Two angular contact bearings, 28 outside, hold the top of a vertical ball screw in an aluminium motor mount. They drop in from above, and something has to keep them down. Their outer rings stand 0.2 proud of the floor round them; each ring's end face runs from 23.2 to 28 in diameter. Only the outer rings may be touched.

The floor lies at the bottom of a bore of 50. It has four M4 threads on a circle of 38. In the middle a lock nut, 21 in diameter and 7.6 high, turns with the screw. A coupling of 30 turns 10 above the bearings, and nothing may reach it.

When the lift is driven against its stop, the screw pushes up with 2,150 N. Clean and dry under a hood. Sixty a year.

A plain ring does this, turned from 6061 bar: 48 outside, 24 inside and 5 thick, anodised.

The bore is the size that matters. It must clear the 21 mm lock nut and still press on the outer rings. At 24 it leaves 1.5 round the nut and bears on the rings from 24 to 28. That is 163 mm², so 2,150 N presses with 13 MPa, which aluminium carries easily.

The outside has 1 mm of room all round in the 50 bore. The ring need not be centred closely, because the four screws place it.

The rings stand 0.2 proud, so the flat underside meets them before it meets the floor, and the screws really clamp the bearings. No step has to be turned for that. At 5 thick plus a 4 mm M4 head, the top is at 9, 1 below the coupling. The four 4.5 holes are drilled in a jig.

CAD program (OpenSCAD, mm):

```openscad
// Retainer.

$fn = 96;

CLEAR = 4.5;  // M4
RETAINER = [48, 5];
RETAINER_PCD = 38;
BORE = 24;
eps = 0.01;

module bolt_circle(pcd) {
    for (a = [45, 135, 225, 315])
        rotate([0, 0, a]) translate([pcd / 2, 0, 0]) children();
}

module hole(d, depth) {
    translate([0, 0, -eps]) cylinder(d = d, h = depth + 2 * eps);
}

difference() {
    cylinder(d = RETAINER[0], h = RETAINER[1]);
    hole(BORE, RETAINER[1]);
    bolt_circle(RETAINER_PCD) hole(CLEAR, RETAINER[1]);
}
```
